- The small rotor at the tail of a toy helicopter, spun by a finger. It has no drive.
- It turns on a smooth pin, 4.65 mm across, that stands 7.95 mm out of a flat face (the datum). The pin has a 5.8 x 0.75 mm collar at the face and 5.5 mm spring lips from 7.1 mm out.
- The nearest fixed part beside it is 13 mm from the pin's axis.
- It should stay at any angle or turn on, without a heavy side.
- Taken off, it serves as an ordinary block: cross axles (4.8 mm over the arms, arms 1.8 mm thick) fit 8 mm to each side of the centre and are gripped.
- Make 20,000 a year.

A bar with its bearing in the middle has no heavy side, and the 13 mm of room allows three modules. The beam is 23.6 mm long, so its ends sweep a radius of 11.8 mm. It is 4 mm thick and 7.6 mm wide.

The middle hole is 4.85 mm across, 0.2 mm larger than the pin. Counterbores of 6.2 x 0.8 mm on both faces take the pin's collar and lips, and either face can go inward. The beam is half as thick as the pin is long, so it can also slide 3.8 mm outward, which does no harm.

The end holes are crosses. Each grips one pair of an axle's arms by 0.07 mm, and one of its slots runs on toward the middle so that the hole can spring.

ABS, injection moulded with a straight pull and gated at one end, needs no slides. Pockets 1.4 mm deep in both faces even out the walls.

The model, in FreeCAD:

```python
"""Tail rotor. Thin beam of three modules.

The origin is at the beam's centre, halfway through its thickness, and z runs along the pin.
Pushed home, the beam meets the flat face (the datum) at z = 2 or, the other way round, at z = -2.
"""

import math
import FreeCAD as App
import Part
from FreeCAD import Vector

PITCH = 8.0
THIN = 4.0
BEAM_R = 3.8
HOLE_D, CORE_DRAFT = 4.85, 0.6  # where two core pins meet; the hole opens to 4.9 at its ends
CBORE_D, CBORE_H, CBORE_CORNER = 6.2, 0.8, 0.15  # the standard's counterbore, for a pin's collar or lip
RING_R = BEAM_R  # boss round a pin hole
AXLE_D, ARM = 4.8, 1.8
AXLE_GRIP = 0.07  # an axle is this much larger than its hole over one pair of arms, where the hole can spring
AXLE_PLAY = 0.1  # over the other pair, and across each arm
SOCKET_R, SOCKET_ARM = (AXLE_D - AXLE_GRIP) / 2, ARM + AXLE_PLAY
CROSS_FILLET = 0.3
AXLE_BOSS_R, RELIEF = 3.1, 4.1  # one slot of an axle hole runs on this far, so that it can spring
WALL, DRAFT = 1.1, 1.0  # walls thick enough to fill in ABS
POCKET_H = 1.4
POCKET_R = 0.25

ORIGIN, Z = Vector(0, 0, 0), Vector(0, 0, 1)


def turned(*points):
    """A solid of revolution about z from (radius, z) corners."""
    corners = [Vector(r, 0, z) for r, z in points]
    return Part.Face(Part.makePolygon(corners + corners[:1])).revolve(ORIGIN, Z, 360)


def profile(*arcs):
    """A closed wire of arcs (x, y, radius, start angle, end angle), with lines across the gaps."""
    runs = []
    for x, y, r, start, end in arcs:
        angles = [math.radians(a) for a in (start, (start + end) / 2, end)]
        runs.append([Vector(x + r * math.cos(a), y + r * math.sin(a), 0) for a in angles])
    edges = []
    for run, following in zip(runs, runs[1:] + runs[:1]):
        edges.append(Part.Arc(*run).toShape())
        if run[2].distanceToPoint(following[0]) > 1e-6:
            edges.append(Part.LineSegment(run[2], following[0]).toShape())
    return Part.Wire(edges)


def drafted(section, height):
    """The section raised from z = 0, narrowing by the draft. section: a function of the inset."""
    top = section(height * math.tan(math.radians(DRAFT)))
    top.translate(Vector(0, 0, height))
    return Part.makeLoft([section(0), top], True, True)


def outline(inset):
    r = BEAM_R - inset
    return profile((PITCH, 0, r, -90, 90), (-PITCH, 0, r, 90, 270))


def beam_pocket(inset):
    """The recess between the axle boss at -PITCH and the ring round the pin hole."""
    # centres of the corner fillets, and their directions from the two bosses
    y = BEAM_R - WALL - POCKET_R
    dx0 = math.sqrt((AXLE_BOSS_R + POCKET_R) ** 2 - y ** 2)
    dx1 = math.sqrt((RING_R + POCKET_R) ** 2 - y ** 2)
    x0, x1 = -PITCH + dx0, -dx1
    a = math.degrees(math.atan2(y, dx0))
    b = math.degrees(math.atan2(y, -dx1))
    r = POCKET_R - inset
    return profile(
        (-PITCH, 0, AXLE_BOSS_R + inset, -a, a),
        (x0, y, r, 180 + a, 90),
        (x1, y, r, 90, b - 180),
        (0, 0, RING_R + inset, b, 360 - b),
        (x1, -y, r, 180 - b, -90),
        (x0, -y, r, -90, -180 - a),
    )


def axle_hole(length):
    """It grips the two arms along y by their tips, and is free to spring oval."""
    free_r = (AXLE_D + AXLE_PLAY) / 2
    free = math.degrees(math.asin(SOCKET_ARM / 2 / free_r))
    grip = math.degrees(math.asin(SOCKET_ARM / 2 / SOCKET_R))
    c = SOCKET_ARM / 2 + CROSS_FILLET
    section = profile(
        (0, 0, free_r, -free, free),
        (c, c, CROSS_FILLET, 270, 180),
        (0, 0, SOCKET_R, 90 - grip, 90 + grip),
        (-c, c, CROSS_FILLET, 360, 270),
        (0, 0, free_r, 180 - free, 180 + free),
        (-c, -c, CROSS_FILLET, 90, 0),
        (0, 0, SOCKET_R, 270 - grip, 270 + grip),
        (c, -c, CROSS_FILLET, 180, 90),
    )
    hole = Part.Face(section).extrude(Vector(0, 0, length))
    relief = Part.makeBox(RELIEF, SOCKET_ARM, length, Vector(0, -SOCKET_ARM / 2, 0))
    return hole.fuse(relief).removeSplitter().translated(Vector(0, 0, -length / 2))


def pin_hole(length):
    """A pin hole along z, with a counterbore at each end for a collar or a lip."""
    end, land = length / 2, length / 2 - CBORE_H
    mouth = HOLE_D / 2 + land * math.tan(math.radians(CORE_DRAFT))
    floor = CBORE_D / 2 - CBORE_H * math.tan(math.radians(2 * DRAFT))
    half = [(mouth, land), (floor - CBORE_CORNER, land), (floor, land + CBORE_CORNER), (CBORE_D / 2, end), (0, end)]
    return turned(*[(r, -z) for r, z in reversed(half)], (HOLE_D / 2, 0), *half)


# A half-thick beam, alike on both faces
half_beam = drafted(outline, THIN / 2).mirror(ORIGIN, Z)
pocket = drafted(beam_pocket, POCKET_H).translated(Vector(0, 0, -THIN / 2))
half_beam = half_beam.cut([pocket, pocket.rotated(ORIGIN, Z, 180)])
beam = half_beam.fuse(half_beam.mirror(ORIGIN, Z)).removeSplitter()

beam = beam.cut(pin_hole(THIN))

# x, y and the way that the relief slot runs
for x, y, way in [(-PITCH, 0, 0), (PITCH, 0, 180)]:
    beam = beam.cut(axle_hole(2 * THIN).rotated(ORIGIN, Z, way).translated(Vector(x, y, 0)))

result = beam.removeSplitter()
Part.show(result)
```
